Please design the front axle of a 13 g toy car. It stands still and two wheels turn on it. All positions are from the car's centre line.

- At 10.9 mm each side it passes through a 1.8 mm hole in a springy 0.3 mm sheet, whose face is tilted 32.5 degrees off square to the axle. The hole's edges must bite on it. The builder pinches the sheet to open the holes.
- The wheels have 1.6 mm bores and must run freely.
- Outside them, push-on caps with bores of 1.25 to 1.34 mm must grip. Their outer faces lie at 22.0 mm. The builder taps them on with a hammer, the other end of the axle resting on a bench.

Neither wheel carries more than 0.05 N. Use is indoors and dry, with damp fingers. Quantity: 5,000 a year.

The three bores settle the diameter. Seen along the axle, the tilted hole opens 1.8 cos 32.5° - 0.3 sin 32.5° = 1.36 mm, and the loosest cap is 1.34, so the rod must be thicker than both. At 1.4 mm it is bitten by the sheet, grips the caps, and leaves the wheels 0.2 mm of play. The wheel load is too small to matter.

It is 45.7 mm long, so about 0.9 mm stands out beyond each cap. While the second cap is tapped on, the rod's own end rests on the bench and the first cap is not pushed along.

Drawn 304 wire is already round and smooth, and it doesn't rust from handling. It is cut off and pointed in a header, then tumbled. The 0.2 mm chamfers lead it into the holes and caps. There are no grooves or flats, so either end can go in first.

CAD program (build123d, mm):

```python
"""Axle."""

from build123d import *

AXLE_D, AXLE_L, AXLE_CHAMFER = 1.4, 45.7, 0.2

with BuildPart() as axle:
    Cylinder(AXLE_D / 2, AXLE_L)
    chamfer(axle.edges().filter_by(GeomType.CIRCLE), AXLE_CHAMFER)

result = axle.part
```
